- Front plate of a bench chiller's controller: it frames the display and five keys and carries the circuit board. 2,000 a year.
- Datum: front face, centre of the middle key; up is positive.
- Keys: 11.5 mm across, at 0, ±14.5 and ±29 mm. Each is pressed with up to 5 N, which the board passes on.
- Display: glass 64.4 × 43.4 mm, centred 36.5 mm up. Its wider body begins 2.3 mm behind the face.
- Board: 9.5 mm behind the face, with 2.7 mm holes at (±46, 55.5) and (±22, -9.5).
- Seat: a recess in an ABS surround, 126 mm wide at its narrowest, with a straight top edge 69.8 mm up and an arched bottom 19.3 mm down. A ledge runs round it; its inside corners have 1 mm radius.
- A clear foil will cover the face. Mains wiring shares the bay behind, so the plate must not feed a flame.

The plate has to hold a board at a fixed depth and leave a smooth face for the foil. Moulding gives plate and posts in one piece. Flame-retardant ABS suits the mains bay and can be cemented to the ABS surround, so no screw shows.

The plate is 2 mm thick, which leaves 0.3 mm to the display's body. At 125.2 mm wide it has about 0.4 mm a side in the recess. There a square rear edge would ride on the 1 mm corner radius, so the edges have 0.5 mm chamfers.

The window is 66 × 45 mm, 0.8 mm clear of the glass on each side and 0.3 mm at its corners, where the window is rounded. The key holes are 12.1 mm, which leaves 2.4 mm of plate between them.

Four posts, 7.5 mm long, set the board's depth. They taper from 4.9 to 4.6 mm to leave the mould, and take 2.2 mm tapping screws. Their holes run right up to the plate's back: a solid post would be a thick lump that sinks the face.

The part in CadQuery (millimetres):

```python
"""Control panel. The origin is on the front face, 25.5 mm above the centre of the middle key; y points up, z out of the face."""

import cadquery as cq

BOTH = (-1, 1)
SURROUND_W = 141
SURROUND_H = 115
SURROUND_ARC = 200
PANEL_DROP = 5.5
PANEL_UP = 44
PANEL_T = 2
PANEL_CHAMFER = 0.5
WINDOW, WINDOW_Y = (66, 45), 11
KEY_D = 11.5
KEY_Y = -25.5
KEY_PITCH = 14.5
KEYS = [(k * KEY_PITCH, KEY_Y) for k in range(-2, 3)]
BOARD_GAP = 9.5
BOARD_POSTS = [(s * x, y) for x, y in ((46, 30), (22, -35)) for s in BOTH]
PILOT = 1.7


def turned(*profile):
    """A round body from its (radius, z) profile."""
    return cq.Workplane("XZ").polyline(profile).close().revolve(360, (0, 0, 0), (0, 1, 0))


def barrel(inset, height):
    """The body of the surround: straight sides, arched top and bottom."""
    body = cq.Workplane("XY").rect(SURROUND_W - 2 * inset, 2 * SURROUND_H).extrude(height)
    for s in BOTH:
        body = body.intersect(
            cq.Workplane("XY")
            .center(0, s * (SURROUND_ARC - SURROUND_H / 2))
            .circle(SURROUND_ARC - inset)
            .extrude(height)
        )
    return body.edges("|Z").fillet(max(10 - inset, 2))


def at_posts(body):
    """The body repeated at each board post."""
    return cq.Workplane("XY").pushPoints(BOARD_POSTS).eachpoint(lambda loc: body.val().moved(loc))


panel = (
    barrel(7.9, -PANEL_T)
    .translate((0, PANEL_DROP, 0))
    .intersect(cq.Workplane("XY").center(0, PANEL_UP - 50).rect(SURROUND_W, 100).extrude(-PANEL_T))
    .faces("|Z")
    .edges()
    .chamfer(PANEL_CHAMFER)  # behind, it clears the 1 mm corner radius of the recess
)

window = cq.Workplane("XY").center(0, WINDOW_Y).rect(*WINDOW).extrude(-PANEL_T).edges("|Z").fillet(2)
keys = cq.Workplane("XY").pushPoints(KEYS).circle(KEY_D / 2 + 0.3).extrude(-PANEL_T)
panel = panel.cut(window).cut(keys)

post = turned((0, -BOARD_GAP), (2.3, -BOARD_GAP), (2.45, -PANEL_T), (0, -PANEL_T))
pilot = turned((0, -BOARD_GAP), (PILOT / 2 + 0.05, -BOARD_GAP), (PILOT / 2 - 0.05, -PANEL_T), (0, -PANEL_T))
panel = panel.union(at_posts(post)).cut(at_posts(pilot))

result = panel
```
